Front plate for an emergency stop and two push buttons on a machine's post, struck by hand in an emergency.

- Datum: the plate's middle, on the post's front face, which is 100 mm wide.
- The post has M3 threads at ±35, ±88, and a window 40 mm wide from -84 to +86 for the switches' rear parts.
- Each device needs a 22.3 mm hole with a keyway 3.2 mm wide at the top, 24.1 mm over hole and keyway.
- The emergency stop has a round legend of 66 mm.
- Each push button has a collar of 29 mm and a legend that reaches 30 mm above its axis.
- The stop must be the first thing a hand finds.
- 20 a year, indoors.

The legends set the layout. The stop goes on top, at +61, where its 66 mm disc ends 1 mm inside the plate's edge. The next button sits 70 mm lower: 33 mm of disc and 30 mm of legend leave 7 mm between them. The last follows 50 mm below that, at -59.

The plate is 80 x 190 mm, enough for the disc and the four corner screws. It is 2 mm aluminium 5052. A blow on the stop spans only the 40 mm window, and the post backs the rest.

Laser cutting makes the outline, the holes and their keyways in one pass, so the keyways need no broach. Tumbling takes the edge off for hands, and anodising finishes it. The screw holes are 3.4 mm for M3.

The model, in FreeCAD:

```python
"""Stop plate."""

import FreeCAD as App
import Part
from FreeCAD import Vector

FRONT = Vector(0, -1, 0)
SIDES = (-1, 1)


def grid(first, second):
    return [(a, b) for a in first for b in second]


def both(*sizes):
    return [side * size for size in sizes for side in SIDES]


CLEAR = {3: 3.4, 4: 4.5, 5: 5.5, 6: 6.6, 8: 9}
PLATE_W, PLATE_H, PLATE_T = 80, 190, 2
PLATE_SCREWS = grid(both(35), both(88))
BUTTON_HOLE, KEYWAY_W, KEYWAY_TOP = 22.3, 3.2, 24.1  # IEC 60947-5-1, 22 mm devices
RIGHT_BUTTONS = (61, -9, -59)

KEYWAY = (0, KEYWAY_TOP - BUTTON_HOLE / 2)
buttons = RIGHT_BUTTONS

part = Part.makeBox(PLATE_W, PLATE_T, PLATE_H, Vector(-PLATE_W / 2, -PLATE_T, -PLATE_H / 2))
corners = [e for e in part.Edges if abs(e.Length - PLATE_T) < 1e-6]
part = part.makeFillet(1, corners)

cuts = [Part.makeCylinder(CLEAR[3] / 2, PLATE_T, Vector(x, 0, z), FRONT) for x, z in PLATE_SCREWS]
for z in buttons:
    hole = Part.makeCylinder(BUTTON_HOLE / 2, PLATE_T, Vector(0, 0, z), FRONT)
    keyway = Part.makeBox(KEYWAY_W, PLATE_T, KEYWAY[1] - KEYWAY[0],
                          Vector(-KEYWAY_W / 2, -PLATE_T, z + KEYWAY[0]))
    cuts += [hole, keyway]

for tool in cuts:
    part = part.cut(tool)

result = part.removeSplitter()
Part.show(result)
```
